A frame is lowered on straps over a 600 x 400 mm tote, and guides around its edge must bring the two into line. Design that guide. We need 400 a year, and the shape will probably change after the first trials.

Datum: the outer face of a 20 mm slotted rail is x = 0, its mid-height z = 0, with z toward the tote. M5 nuts slide in the rail's slot. 2 mm plates lie on the rails at the frame's corners, so the tote stops a little above z = 12. When centred, its side is at x = 0, and it wants about 3 mm of play.

Totes may be 25 mm out of place. Keep within x = 60, because the next stack is close. A light begins 23 mm to one side of your centre line.

When the machine hangs on a wall, the tote leans on the guide with 200 N, some 25 mm above the plate.

From the plate up to a rounded knee at z = 37 the guide face is straight and stands at x = 3, which gives the tote its play. Then it flares 38 mm outward over 31 mm of height. The tip catches a tote 41 mm out of place, and the back ends at x = 44, inside the limit.

Leaning on a wall, the tote bends the blade at plate level with 200 N x 25 mm = 5 N m. A solid blade of the same strength would be 6.5 mm thick there and hardly heavier, but it would bend about twice as far, so a rib 9 mm wide and 11 deep runs up the back, with 4 mm webs beside it. Together they have some 246 mm³ of section modulus, so PA12 sees about 20 MPa.

The flutes beside the rib also hold the two M5 screw heads, 11 mm either side of the middle. The foot is 39 mm wide, clear of the light, and the blade tapers to 13 at the tip. Sintering from nylon powder needs no tool, so a new flare is only a new file.

CAD program (CadQuery, mm):

```python
"""Finger. x = 0 lies on the rail."""

import cadquery as cq

CLEAR = {2: 2.4, 2.5: 2.9, 3: 3.4, 4: 4.5, 5: 5.5, 6: 6.6}  # clearance holes
SHEET = 2
RAIL = 20
FINGER_FOOT, FINGER_ROOT, FINGER_KNEE, FINGER_TIP = 39, 36, 25, 13  # widths
KNEE_Z, TIP_Z, FINGER_FLARE = 37, 68, 38  # above the rail's middle, and outward
FINGER_BASE, FINGER_WEB, FINGER_RIB, FINGER_RIB_W, FINGER_SCREW = 6, 4, 11, 9, 11
FINGER_PLAY, FINGER_ROUND, KNEE_R = 3, 1.5, 6  # the blade stands off the tote's side by a step above the foot


def prism(points, plane, start, length):
    """An outline extruded along the plane's normal, from start."""
    return cq.Workplane(plane).workplane(offset=start).polyline(points).close().extrude(length)


def block(x, y, z):
    """A box between two values on each axis."""
    size = [abs(b - a) for a, b in (x, y, z)]
    return cq.Workplane("XY").box(*size, centered=False).translate((min(x), min(y), min(z)))


def finger_side(back, width):
    """The blade's side view, width across: outward along x from its guide face; back is its thickness at the foot."""
    heel = (back / 2 + 16, KNEE_Z + 11 - back / 2)
    return (
        cq.Workplane("XZ")
        .workplane(offset=-width / 2)
        .polyline([(back, 8), (back, -RAIL / 2), (0, -RAIL / 2), (0, KNEE_Z), (FINGER_FLARE, TIP_Z), (FINGER_FLARE + 2.5, TIP_Z - 1), (FINGER_FLARE + 3, TIP_Z - 3.5), heel])
        .threePointArc((0.85 * back + 5, KNEE_Z - 10), (back, 8))
        .close()
        .extrude(width)
        .edges(cq.selectors.NearestToPointSelector((0, 0, KNEE_Z)))
        .fillet(KNEE_R)
    )


def finger_blade():
    front = [(FINGER_FOOT / 2, -RAIL / 2), (FINGER_ROOT / 2, RAIL / 2), (FINGER_KNEE / 2, KNEE_Z), (FINGER_TIP / 2, TIP_Z)]
    flute = [(FINGER_RIB_W / 2, -RAIL / 2 + 3), (FINGER_FOOT / 2 - 3, -RAIL / 2 + 3), (FINGER_ROOT / 2 - 2, RAIL / 2), (FINGER_KNEE / 2 - 2.5, KNEE_Z), (FINGER_RIB_W / 2, TIP_Z - 8)]
    web = [(FINGER_WEB, -RAIL), (FINGER_WEB, KNEE_Z - 2), (FINGER_FLARE + 7, TIP_Z), (-FINGER_FLARE, TIP_Z), (-FINGER_FLARE, -RAIL)]
    rib = finger_side(FINGER_RIB, FINGER_RIB_W)
    blade = finger_side(FINGER_BASE, FINGER_FOOT).intersect(
        prism(front + [(-y, z) for y, z in front[::-1]], "YZ", -2 * FINGER_FLARE, 4 * FINGER_FLARE)
    )
    blade = (
        blade.faces()
        .filter(lambda face: face.normalAt().x < -0.3)
        .edges()
        .filter(lambda edge: abs(edge.Center().y) > 1)
        .fillet(FINGER_ROUND)
    )
    blade = blade.union(block((-FINGER_PLAY, FINGER_BASE), (-FINGER_FOOT / 2, FINGER_FOOT / 2), (-RAIL / 2, RAIL / 2 + SHEET)))
    web_body = prism(web, "XZ", -FINGER_FOOT, 2 * FINGER_FOOT)
    for s in (1, -1):  # a flute at each side of the rib
        blade = blade.cut(prism([(s * y, z) for y, z in flute], "YZ", 0, 2 * FINGER_FLARE).cut(web_body))
    return blade.union(rib)


blade = finger_blade()
screws = (
    cq.Workplane("YZ")
    .workplane(offset=-RAIL / 2)
    .pushPoints([(s * FINGER_SCREW, 0) for s in (1, -1)])
    .circle(CLEAR[5] / 2)
    .extrude(RAIL)
)
finger = blade.translate((FINGER_PLAY, 0, 0)).cut(screws)

result = finger
```
